Please close the rear end of an air cylinder that works a milling spindle's tool release. All sizes are from the barrel's rear end face, on the cylinder's axis.

The barrel is bored 120 mm, is 127 mm outside, and has a 2 mm long lead-in for a seal. Air reaches 6 bar. The piston comes to rest against your part 8 mm inside the barrel, touching with a 40 mm hub; the rest of its face stands 2 mm further in.

Four M8 tie rods pass 56 mm to each side and 56 mm above and below. They reach 28 mm behind the datum and are threaded over the last 18 mm; their nuts are 6.8 mm high.

A G1/8 hose fitting must go on the side away from the operator, 6 mm above the axis, and feed air behind the piston. Stay within 80 mm below the axis and 100 mm toward the operator. Coolant may splash it. We make 300 units yearly.

The plate holds back 0.6 x 11,310 = 6.8 kN of air force, seals the barrel and stops the piston. It is milled from mild steel with its spigot in one piece, and painted black against coolant.

Its thickness of 18 mm suits both rods and port. The nuts then sit wholly on thread, with 3.2 mm of rod beyond them. The G1/8 thread, entering from the side at mid-thickness, keeps 4 mm of steel on either side.

The 8 mm spigot centres the barrel and gives the piston its stop. Its O-ring groove begins 2.7 mm from the plate, past the barrel's 2 mm lead-in.

Air goes from the port along a drilling 30 mm deep, then through a 7 mm hole in the spigot, 41 mm off the axis. There it opens into the 2 mm gap, clear of the piston's 40 mm hub.

The plate is 134 mm square, which leaves 6.5 mm outside the 9 mm rod holes.

The model, in CadQuery:

```python
"""Rear plate."""

import cadquery as cq

G18_D, G18_PITCH = 9.73, 0.907  # G1/8 port
SQUARE = 134
END_T = 18
SPIGOT = 8
AIR_BORE = 120
AIR_SPAN = 112
STATIC = (2.5, 1.95, 3.3)
HOSE_Y = 6

HALF = SQUARE / 2
SPIGOT_PLAY = 0.08


def spigot(d, length):
    """The spigot in front of the plate, with its seal groove."""
    _, depth, width = STATIC
    groove = (
        cq.Workplane("XY", origin=(0, 0, 2 - length))
        .circle(d / 2 + 1)
        .circle(d / 2 - depth)
        .extrude(width)
    )
    return cq.Workplane("XY").circle((d - SPIGOT_PLAY) / 2).extrude(-length).cut(groove)


END_RODS = cq.Workplane("XY")
END_PORT = cq.Workplane("YZ", origin=(HALF, HOSE_Y, END_T / 2))
END_FEED = cq.Workplane("XY", origin=(HALF - 26, HOSE_Y, -SPIGOT))

plate = (
    cq.Workplane("XY")
    .box(SQUARE, SQUARE, END_T, centered=(True, True, False))
    .union(spigot(AIR_BORE, SPIGOT))
    .copyWorkplane(END_RODS)
    .rarray(AIR_SPAN, AIR_SPAN, 2, 2)
    .circle(9 / 2)
    .cutBlind(END_T)
    .copyWorkplane(END_PORT)
    .circle(G18_D / 2)
    .cutBlind(-9)
    .copyWorkplane(END_PORT)
    .circle(round(G18_D - G18_PITCH + 0.01, 1) / 2)
    .cutBlind(-30)
    .copyWorkplane(END_FEED)
    .circle(7 / 2)
    .cutBlind(SPIGOT + END_T / 2)
)

result = plate
```
